- Job: holds the inner end of one rotor arm of a spraying drone between the two plates of its centre frame.
- Datum: the arm tube's axis, with x outward from the inner end of the held length.
- Tube: 40 mm outside, held between x = 0 and 65, with a 4.2 mm hole in its top at x = 4. It must come out for service and must not turn.
- Plates: parallel to the axis, inner faces 25 mm above and below it; the upper one is 2 mm thick, the lower one 2.5 mm.
- Both plates have 4.5 mm holes at x = 4 and 59, y = ±24.5, and 4 mm holes at the same x, y = -16. The upper one also has a 4.5 mm hole at x = 4, y = 0.
- Load: 160 N upward on the tube at x = 783.
- Outdoors, wet, with vibration.
- 240 a year.

The load gives 160 N x 750 mm = 120 N m about the block's middle. The plates are about 52 mm apart between their mid-planes, so each takes 2.3 kN of push or pull. Two 4 mm spring pins per plate carry that, in holes 9 mm deep.

I mill the block from 6061-T6. Two rings grip the tube 55 mm apart. The outer one carries more and is 12 mm thick, the inner one 8 mm. Both are bored to 40.1 mm in one set-up, so they line up.

Each ring has a 2 mm slit on one side, drawn shut by a long M4 screw through the upper plate. Between the rings the block is hollowed to 2 mm webs. On the slit side the web is cut away above the slit, because otherwise it would tie the two jaws together and stop them closing. An M4 thread on top of the inner ring takes a short screw that reaches into the tube and stops it turning.

The model, in CadQuery:

```python
"""Root block. Two rings that clamp the tube, and the webs that turn the arm's moment into push and pull in the plates.

The origin lies on the tube's axis in the middle of the block's length, at the brief's x = 32.5; z is up.
ROOT_CLAMPS gives the rings' distances from the middle of the drone, which is the brief's x plus 84.
"""

import cadquery as cq

ARM_D = 40
M4_HOLE = 4.5
FIT = 0.1  # play of the tube in the slit rings
LEAD_IN = 0.5
UPPER_T = 2
PLATE_GAP = 50
BAY = PLATE_GAP / 2
CLAMP_W = 58
CLAMP_GAP = 2
CLAMP_BOLTS = 49
CLAMP_THREAD = 10
ROOT_CLAMPS, ROOT_RINGS, ROOT_WEB, ROOT_CORNER = (88, 143), (8, 12), 2, 6.5
ROOT_PIN, ROOT_PIN_L, ROOT_PIN_Y = 4, 10, -16  # spring pins, which take the arm's push and pull into the plates


def bore(at, way, d, length):
    return cq.Workplane("XY", origin=at).circle(d / 2).extrude(way * length)


def block(xs, ys, zs):
    size = [max(v) - min(v) for v in (xs, ys, zs)]
    return cq.Workplane("XY").box(*size, centered=False).translate((min(xs), min(ys), min(zs)))


CLAMP_SIDES = (-CLAMP_BOLTS / 2, CLAMP_BOLTS / 2)
CLAMP_THREADS = [(CLAMP_SIDES[0], -BAY, 1), (CLAMP_SIDES[0], BAY, -1), (CLAMP_SIDES[1], -BAY, 1), (CLAMP_SIDES[1], -CLAMP_GAP / 2, -1)]
ROOT_FROM, ROOT_TO = ROOT_CLAMPS[0] - ROOT_RINGS[0] / 2, ROOT_CLAMPS[1] + ROOT_RINGS[1] / 2
ROOT_MID, ROOT_L = (ROOT_FROM + ROOT_TO) / 2, ROOT_TO - ROOT_FROM
RING_XS = [r - ROOT_MID for r in ROOT_CLAMPS]
POCKET_L, POCKET_W, POCKET_X = ROOT_L - sum(ROOT_RINGS), CLAMP_W - 2 * ROOT_WEB, (ROOT_RINGS[0] - ROOT_RINGS[1]) / 2
PIN_DEPTH = ROOT_PIN_L - UPPER_T + 1


def slit_ring(body, x, thick):
    """The long screw at +y draws the slit shut, at 1.2 N m."""
    body = body.cut(block((x - thick / 2, x + thick / 2), (0, CLAMP_W), (-CLAMP_GAP / 2, CLAMP_GAP / 2)))
    body = body.cut(bore((x, CLAMP_SIDES[1], 0), 1, M4_HOLE, BAY))
    for y, z, way in CLAMP_THREADS:
        body = body.cut(bore((x, y, z), way, 3.3, CLAMP_THREAD + 3))
        body = body.cut(bore((x, y, z), way, 4, CLAMP_THREAD))  # M4
    return body


def clocking_thread(body, x):
    """A short screw on top reaches into the tube and clocks it."""
    return body.cut(bore((x, 0, 0), 1, 4, BAY))  # M4


root = (
    cq.Workplane("XY")
    .box(ROOT_L, CLAMP_W, PLATE_GAP)
    .faces(">X")
    .workplane(origin=(0, 0, 0))
    .hole(ARM_D + FIT)
    .edges("%CIRCLE")
    .chamfer(LEAD_IN)
)
pocket = cq.Workplane("XY").box(POCKET_L, POCKET_W, PLATE_GAP).edges("|Z").fillet(ROOT_CORNER)
root = root.cut(pocket.translate((POCKET_X, 0, 0)))
root = root.cut(block((POCKET_X - POCKET_L / 2, POCKET_X + POCKET_L / 2), (0, CLAMP_W), (-CLAMP_GAP / 2, BAY)))  # frees the jaws
for x, thick in zip(RING_XS, ROOT_RINGS):
    root = slit_ring(root, x, thick)
    for way in (1, -1):
        root = root.cut(bore((x, ROOT_PIN_Y, -BAY * way), way, ROOT_PIN, PIN_DEPTH))
root = clocking_thread(root, RING_XS[0])

result = root
```
